At the foot of a swinging frame, one piece must join a lever, an upright tie bar and the guide for a sliding finger bar. Datum: the lever's pivot axis and its underside; x along the lever, y across it (the fingers are at minus y), z up, in mm.

- Lever, 20 wide and 2 thick, lying on this piece: 3.2 rivets at x 37, y ±5.
- Tie bar, 20 wide: its outer face lies at x 45, with 3.2 rivets at y -7 and 3, z 7.5.
- Finger bar, 20 wide and 2 thick: slides along y in a 2.5 gap inside x 45, its middle between y -41 and -52. Its lower end is at z 1.3.
- A clip strip closes that gap, riveted through spacers at y -28 and -65, z 7.5.

The finger bar pushes with up to 12 N. The patient's hand is close by. 60 a year.

The lever needs a horizontal face and the two bars need a vertical one, so the piece is an angle. I cut it by laser from 1.5 mm 5052-H32 and bend it once on the brake, with legs of 15 mm.

It runs 90 mm, from 10 mm beyond the lever's centreline to y -80, past the last clip rivet. The upright leg's inner face is one wall of the finger bar's slot. The horizontal leg runs on below the bar as a stiffener. With 12 N acting 45 mm from the tie bar's nearer rivet, the plain angle, which bends askew because the push is square to one leg, sees about 9 MPa.

The rivet lines stand 9 mm or more from the heel. A nosepiece 10 mm across therefore passes the other leg and its bend.

Both legs are rounded to a 10 mm radius at the free end, which swings near the hand. The part is tumbled to take off the burrs.

CAD program (FreeCAD, mm):

```python
"""Lower link. The origin is on the heel, under the horizontal leg: at x 46.5, y 0, z -1.5 from the brief's datum, and the same way up."""

import math
import FreeCAD as App
import Part
from FreeCAD import Vector

THIN_T = 1.5
ANGLE_LEG = 15  # these are bent from sheet
LEG_GAUGE = 9  # rivet line on an angle's leg, from the heel
RIVET_HOLE = 3.3
RIVET_PITCH = 10
IDLER_W = 20
LINK_HEEL = 46.5  # the link's outer face, from the lever's pivot axis
LOWER_LINK_END = -80
LINK_MITRE = 10
CORNER_RIVETS = [(LINK_HEEL - LEG_GAUGE - 0.5, k * RIVET_PITCH / 2) for k in (-1, 1)]
CLIP_HEEL_Y = -28
CLIP_TIP_Y = -65
TIE_BAR_Y = -2


def angle_section(leg_x, leg_z, thickness, radius, y):
    """A bent angle with its heel at the origin; the legs' signs say which way they point."""
    sx, sz = math.copysign(1, leg_x), math.copysign(1, leg_z)
    centre = radius + thickness

    def point(across, up):
        return Vector(sx * across, y, sz * up)

    outer_mid = centre - centre * math.sqrt(0.5)
    inner_mid = centre - radius * math.sqrt(0.5)
    a, b = point(abs(leg_x), 0), point(centre, 0)
    c, d = point(0, centre), point(0, abs(leg_z))
    e, f = point(thickness, abs(leg_z)), point(thickness, centre)
    g, h = point(centre, thickness), point(abs(leg_x), thickness)
    edges = [
        Part.LineSegment(a, b).toShape(),
        Part.Arc(b, point(outer_mid, outer_mid), c).toShape(),
        Part.LineSegment(c, d).toShape(),
        Part.LineSegment(d, e).toShape(),
        Part.LineSegment(e, f).toShape(),
        Part.Arc(f, point(inner_mid, inner_mid), g).toShape(),
        Part.LineSegment(g, h).toShape(),
        Part.LineSegment(h, a).toShape(),
    ]
    return Part.Face(Part.Wire(edges))


def link_holes(side, along):
    """The rivet holes in a link's upright leg, which points up for side 1 and down for -1."""
    return [
        Part.makeCylinder(RIVET_HOLE / 2, THIN_T, Vector(0, y, side * LEG_GAUGE), Vector(-1, 0, 0))
        for y in (TIE_BAR_Y - RIVET_PITCH / 2, TIE_BAR_Y + RIVET_PITCH / 2, *along)
    ]


section = angle_section(-ANGLE_LEG, ANGLE_LEG, THIN_T, THIN_T, IDLER_W / 2)
link = section.extrude(Vector(0, LOWER_LINK_END - IDLER_W / 2, 0))

nose = [e for e in link.Edges if abs(e.CenterOfMass.y - LOWER_LINK_END) < 1e-4]
corners = [e for e in nose if abs(e.CenterOfMass.x + ANGLE_LEG) < 1e-4 or abs(e.CenterOfMass.z - ANGLE_LEG) < 1e-4]
link = link.makeFillet(LINK_MITRE, corners)

holes = link_holes(1, (CLIP_HEEL_Y, CLIP_TIP_Y))
for x, y in CORNER_RIVETS:
    holes.append(Part.makeCylinder(RIVET_HOLE / 2, THIN_T + 2, Vector(x - LINK_HEEL, y, -1)))
link = link.cut(holes)

result = link
Part.show(result)
```
